Curved clear panes close the end of a robot cell between two C-shaped frames. Small mounts on the frames' inner faces hold the panes' edges.

- Frame: an M6 thread, square to the inner face, under a 3 mm cover sheet with a clearance hole.
- Pane: its near face lies 12.6 mm from that thread's axis. Its hole is 20 mm from the frame's face and takes an M5 screw, which reaches 7.7 mm into the mount.
- The two screws are at right angles and must not meet.
- A person leaning on the pane may put 250 N on one mount.
- The M6 screw is fitted from inside the cell, before the pane.
- 480 a year, indoors.

Two screws at right angles in a small space suggest a plain block. It is sawn from 25 mm square 6061-T6 bar, 28 mm long, so 480 a year need only a saw, a drilling set-up and a tapping jig.

The M6 screw goes down the middle. Its counterbore is 19 mm deep and leaves 9 mm under the head, whose top then lies 15 mm from the frame. The M5 thread enters from the side at 20 mm, so its edge at 17.5 mm clears the head. It has 7 mm of metal before it opens into the counterbore, which is 1.4 diameters.

The half width of 12.5 mm brings the block's side to within 0.1 mm of the pane. A load of 250 N at 20 mm gives 5 N m; over half the base that is 5 / 0.0125 = 400 N in the M6 screw.

The part in CadQuery (millimetres):

```python
"""Pane block."""

import cadquery as cq

CLEAR = {2.5: 2.9, 3: 3.4, 4: 4.5, 5: 5.5, 6: 6.6, 8: 9, 10: 11, 12: 13.5}  # ISO 273
SINK = {2.5: 5.5, 3: 6.5, 4: 8, 5: 10, 6: 11, 8: 15, 10: 18}  # DIN 974 counterbores

wide, thick, long = 25, 25, 28

part = (
    cq.Workplane("XY")
    .box(thick, wide, long, centered=(True, True, False))
    .faces(">Z")
    .workplane(origin=(0, 0, long))
    .cboreHole(CLEAR[6], SINK[6], long - 9)
)

# A thread, plain at its major diameter
tapped = cq.Workplane("YZ", origin=(0, 0, long - 8)).circle(5 / 2).extrude(thick / 2)

result = part.cut(tapped)
```
